One fitting closes the bore of a piezo drive, supports the stack and lets the cables out. All positions are from the drive block's front face.

- The block has an M9 × 0.5 thread, 5.5 mm deep.
- A hardened seat, 6.9 mm in diameter and 2 mm thick, is glued to the fitting with its outer face 3.4 mm inside. The stack pushes it outward with up to 200 N. Notches in its rim pass the leads.
- Two cables, 1.8 and 1.6 mm in diameter, leave side by side along the axis. They are potted in epoxy and must withstand a 30 N pull.
- The earth core and one screen are soldered to the fitting.
- A shrink boot covers the exit.
- A thimble turns 6.75 mm from the axis.

The fitting must tighten from the front. 500 a year, wiped with isopropanol.

Soldering and fine threads both suit brass. The bush is turned from C360, with the thread and the seat's recess in one chucking so the stack stands on the thread's axis, then nickel plated outside.

An 11.5 mm flange seats on the block and clears the thimble by 1 mm. Behind it, 3 mm of thread takes the 200 N easily. The recess, 7 mm in diameter and 1.6 mm deep, locates the seat on a shoulder.

Inside, a 6 mm chamber narrows to a 3.6 mm hole that takes both jackets, 3.4 mm together. Hardened potting thus forms a plug that cannot pull through. The jackets are bonded over 6 mm: 64 mm² at 2 MPa is about 128 N, to be tested.

The earth core passes through a 0.8 mm hole and is wrapped and soldered round a 7.6 mm waist. Two 1.2 mm holes in the flange take a pin spanner, and a 4.6 mm nipple carries the boot.

CAD program (build123d, mm):

```python
"""Cable bush. Carries the stack's seat; the potting in its chamber is a plug that cannot be drawn through the nipple."""

from build123d import *

RELIEF_W, RELIEF_DEPTH = 1.1, 0.35  # thread run-out
EDGE = 0.3
BUSH_THREAD = 9
FLANGE_D, FLANGE_T, SHOULDER_D, SHOULDER_L, NIPPLE_D, NIPPLE_L = 11.5, 1.5, 5.2, 1, 4.6, 6
BUSH_END = FLANGE_T + NIPPLE_L
PIN_HOLE_D, PIN_HOLE_R, PIN_HOLE_DEPTH = 1.2, 3.6, 0.9
SPIGOT_L, WAIST_D, WAIST_L, CHAMBER_D, CHAMBER_Y, CHAMBER_POINT = 5, 7.6, 2, 6, 0.3, 118
EARTH_HOLE_D, EARTH_Y, EARTH_ANGLE = 0.8, 1.5, 45  # the earth is led through, wrapped round the waist and soldered
CABLE_HOLE_D = 3.6
SEAT_D = 7
SEAT_Y = 3.4


def section(*points):
    """Half section of a turned piece, as (radius, z)."""
    with BuildSketch(Plane.XZ) as half:
        Polygon(*points, align=None)
    return half.sketch


def facing(direction, *points):
    """Places on a face that looks along direction."""
    return Locations(*[Plane(point, z_dir=direction).location for point in points])


def stud(d, tip, shoulder):
    """Section points of a male thread, from its chamfered tip to the relief at its shoulder."""
    way, r = (1 if shoulder > tip else -1), d / 2
    return [(r - RELIEF_DEPTH, tip), (r, tip + way * RELIEF_DEPTH), (r, shoulder - way * RELIEF_W),
            (r - RELIEF_DEPTH, shoulder - way * RELIEF_W), (r - RELIEF_DEPTH, shoulder)]


DOWN = (0, 0, -1)
ON_FACE = (Align.CENTER, Align.CENTER, Align.MIN)

r, shoulder = NIPPLE_D / 2, FLANGE_T + SHOULDER_L
with BuildPart() as bush:
    revolve(section((0, -SPIGOT_L), *stud(BUSH_THREAD, -SPIGOT_L, 0)[:2], (BUSH_THREAD / 2, -WAIST_L), (WAIST_D / 2, -WAIST_L),
                    (WAIST_D / 2, 0), (FLANGE_D / 2, 0), (FLANGE_D / 2, FLANGE_T - EDGE), (FLANGE_D / 2 - EDGE, FLANGE_T),
                    (SHOULDER_D / 2, FLANGE_T), (SHOULDER_D / 2, shoulder), (r, shoulder), (r, BUSH_END), (0, BUSH_END)))
    with facing(DOWN, (0, 0, -CHAMBER_Y)):
        CounterSinkHole(CABLE_HOLE_D / 2, CHAMBER_D / 2, counter_sink_angle=CHAMBER_POINT)
    with facing(DOWN, (0, 0, -SPIGOT_L)):
        Hole(SEAT_D / 2, SPIGOT_L - SEAT_Y)
    with Locations(Rot(0, 0, EARTH_ANGLE) * Location((0, 0, -EARTH_Y), (0, 90, 0))):
        Cylinder(EARTH_HOLE_D / 2, WAIST_D, align=ON_FACE, mode=Mode.SUBTRACT)
    with Locations((0, 0, FLANGE_T)), PolarLocations(PIN_HOLE_R, 2):
        Hole(PIN_HOLE_D / 2, PIN_HOLE_DEPTH)

result = bush.part
```
